One half of a forearm's lit front cover, on the side v < 0. Datum: elbow axis; u toward the rear, heights from the face of a green window sheet.

- Arm outline: R38 about (128, 0) and R21.5 about (−260, 0), with tangents. An edge frame follows it 20.5 mm behind the window.
- The 12 mm arm plate behind the window starts 4 mm inside the outline.
- M3 threads in the plate: (−231, −8.5), (154, −8.5). This cover also holds the window down, together with two M3 button screws on the centre line, at (−53, 0) and (58, 0). Their heads are 5.7 mm across and stand on the window.
- Passing through: a 23.5 mm shaft at (0, 0), a 17.5 mm sleeve at (−260, 0), and a 42 mm square motor at (−104.2, 0) that shifts 1.5 mm either way along u. The cover goes on sideways past them.
- The hand turns 2.5 mm in front of the window at the wrist.
- Light must show along the centre line.
- White, indoors. 100 a year.

The light line and the sideways fitting are solved by the same cut. The half tray ends 1.3 mm from the centre line, so two halves leave a 2.6 mm slit, and the three passages are open toward it. Five half-leaf shapes widen the slit where more light should show. Two of them also clear the screw heads on the window; the one at u = −53 is 3 mm to its half width, and so passes its head by only 0.15 mm. That is too little, since the cover's 3.4 mm screw holes let it shift 0.2 mm. This leaf must grow to a half width of 3.5 mm at u = −53, which leaves 0.65 mm.

The wall is 1.5 mm ABS. It lies flat on the window, two M3 screws clamp both to the plate, and 1 mm is left to the turning hand. The tray is 22 mm deep, so its rim comes down to the edge frame.

The shaft opening is 26 mm across and the sleeve's is 20 mm, over 1 mm clear all round. The motor's opening is 47 mm along the arm and 44 mm across it, which leaves 1 mm at either end of the motor's shift.

The tray is vacuum-formed with 3° of draft and a 4 mm outer edge, then routed. Its inside corner is relieved to 3.8 mm from the outline to clear the plate.

CAD program (CadQuery, mm):

```python
"""Fore shell inner."""

import math
import cadquery as cq

FORE_LENGTH = 260
CLEARANCE = {2.5: 2.9, 3: 3.4, 4: 4.5, 5: 5.5, 8: 9}
DRAFT = 3
WALL = 1.5
SHELL_EDGE = 4
FRONT_DEPTH = 22
FRAME_INSET = 0.2
FORE_OUTLINE = [(-FORE_LENGTH, 0, 21.5), (128, 0, 38)]
FORE_SLIT = 2.6
FORE_LEAVES = [[(-163, 1), (-156, 3), (-149, 4), (-143, 3), (-137, 1)], [(-60, 1), (-56, 2.5), (-53, 3), (-50, 2.5), (-46, 1)],
               [(24, 1), (33, 4), (43, 10), (60, 12.5), (76, 10), (88, 4), (98, 1)], [(105, 1), (111, 2.5), (115, 3.5), (119, 2.5), (126, 1)],
               [(132, 1), (139, 2), (145, 2.5), (151, 2), (158, 1)]]
FORE_SCREWS = [(-231, 8.5), (154, 8.5)]
ROLL_MOTOR_U = -104.2
ROLL_MOTOR_WINDOW = (47, 44)
FORE_INSET = 4
ELBOW_OPENING = 26
WRIST_OPENING = 20

WRIST_AXIS = (-FORE_LENGTH, 0)
ROLL_MOTOR = (ROLL_MOTOR_U, 0)


def wrap(circles, inset=0):
    """The outline of a band drawn anticlockwise round two circles (x, y, radius) on the x axis."""
    (a, _, ra), (b, _, rb) = circles
    ra, rb = ra - inset, rb - inset
    turn = math.acos((ra - rb) / (b - a))
    c, s = math.cos(turn), math.sin(turn)
    return (
        cq.Workplane("XY")
        .moveTo(a + ra * c, -ra * s)
        .lineTo(b + rb * c, -rb * s)
        .threePointArc((b + rb, 0), (b + rb * c, rb * s))
        .lineTo(a + ra * c, ra * s)
        .threePointArc((a - ra, 0), (a + ra * c, -ra * s))
        .close()
    )


def tray_body(depth, inset=0):
    """A drafted tray with a rounded edge; its rim lies on z = 0."""
    return (
        wrap(FORE_OUTLINE, inset)
        .extrude(depth - inset, taper=DRAFT)
        .faces(">Z")
        .edges()
        .fillet(SHELL_EDGE - inset)
    )


def leaf(points):
    """Half of a leaf-shaped opening from its half widths along u."""
    (start, width), end = points[0], points[-1][0]
    return (
        cq.Workplane("XY")
        .moveTo(start, 0)
        .lineTo(start, -width)
        .spline([(u, -v) for u, v in points[1:]], includeCurrent=True)
        .lineTo(end, 0)
        .close()
        .extrude(FRONT_DEPTH)
    )


piece = tray_body(FRONT_DEPTH).cut(tray_body(FRONT_DEPTH, WALL))

# Keep the half below the slit
other_half = (
    cq.Workplane("XY")
    .box(600, 60, 60, centered=(True, False, True))
    .translate((0, -FORE_SLIT / 2, 0))
)
piece = piece.cut(other_half)

# Seat for the frame
piece = piece.cut(wrap(FORE_OUTLINE, FORE_INSET - FRAME_INSET).extrude(FRONT_DEPTH - WALL))

# For the elbow shaft, the roll motor and the wrist sleeve
piece = piece.cut(cq.Workplane("XY").circle(ELBOW_OPENING / 2).extrude(FRONT_DEPTH))
piece = piece.cut(
    cq.Workplane("XY")
    .center(*ROLL_MOTOR)
    .rect(*ROLL_MOTOR_WINDOW)
    .extrude(FRONT_DEPTH)
    .edges("|Z")
    .fillet(3)
)
piece = piece.cut(
    cq.Workplane("XY").center(*WRIST_AXIS).circle(WRIST_OPENING / 2).extrude(FRONT_DEPTH)
)

for points in FORE_LEAVES:
    piece = piece.cut(leaf(points))

screws = (
    cq.Workplane("XY", origin=(0, 0, FRONT_DEPTH - WALL))
    .pushPoints([(u, -v) for u, v in FORE_SCREWS])
    .circle(CLEARANCE[3] / 2)
    .extrude(WALL)
)
result = piece.cut(screws)
```
